An air cylinder hangs in a welded post, which is screwed to a flat mounting face. This piece braces the post's lower corner against leaning sideways.
- The post's web, 9.53 mm thick, stands square on the mounting face and reaches 140.4 mm out, where a front plate closes it.
- A foot, 6.35 mm thick, lies on the mounting face and runs 47 mm sideways from the web.
- Web and foot end level with each other at the bottom; the brace is welded across those ends.
- The cylinder pushes sideways with up to 1.1 kN, 73.4 mm out from the mounting face.
- Indoors, 60 a year.

The sideways push tries to fold the web over its foot, so a flat plate across both is the direct answer. It is laser cut from 6.35 mm S355 and welded to web and foot.

It covers the web's thickness and the whole foot, 56.5 mm, and runs the full 140.4 mm to the front plate. If it took the moment alone, it would see 1,100 x 73.4 / 3,380 = 24 MPa.

Full width is needed only between the mounting face and the line of the push. From there outward the free edge tapers by 25 mm, and both its corners are rounded to 15 mm.

The part in CadQuery (millimetres):

```python
"""Post gusset, drawn from above. The mounting face is at y = -180.53 (PLATE_FRONT), and the post reaches out from it toward -y.
The foot runs from the web toward +x. Web and foot stand on the top face, z = 6.35."""

import cadquery as cq

T6 = 6.35
T10 = 9.53
PLATE_DEPTH = 171
PLATE_FRONT = PLATE_DEPTH + T10
POST_RIGHT = -50
POST_GAP = 134
POST_FRONT = PLATE_FRONT + T6 + POST_GAP
TURN_DEPTH = POST_FRONT - POST_GAP / 2
WEB_BOTTOM = -133
LOWER_FOOT = (47, WEB_BOTTOM, -67)

left, right = POST_RIGHT - T10, POST_RIGHT + LOWER_FOOT[0]
gusset = (
    cq.Workplane("XY")
    .polyline([(left, -POST_FRONT), (right - 25, -POST_FRONT), (right, -TURN_DEPTH), (right, -PLATE_FRONT), (left, -PLATE_FRONT)])
    .close()
    .extrude(T6)
    .edges("|Z and (not <X) and (not >Y)")
    .fillet(15)
)

result = gusset
```
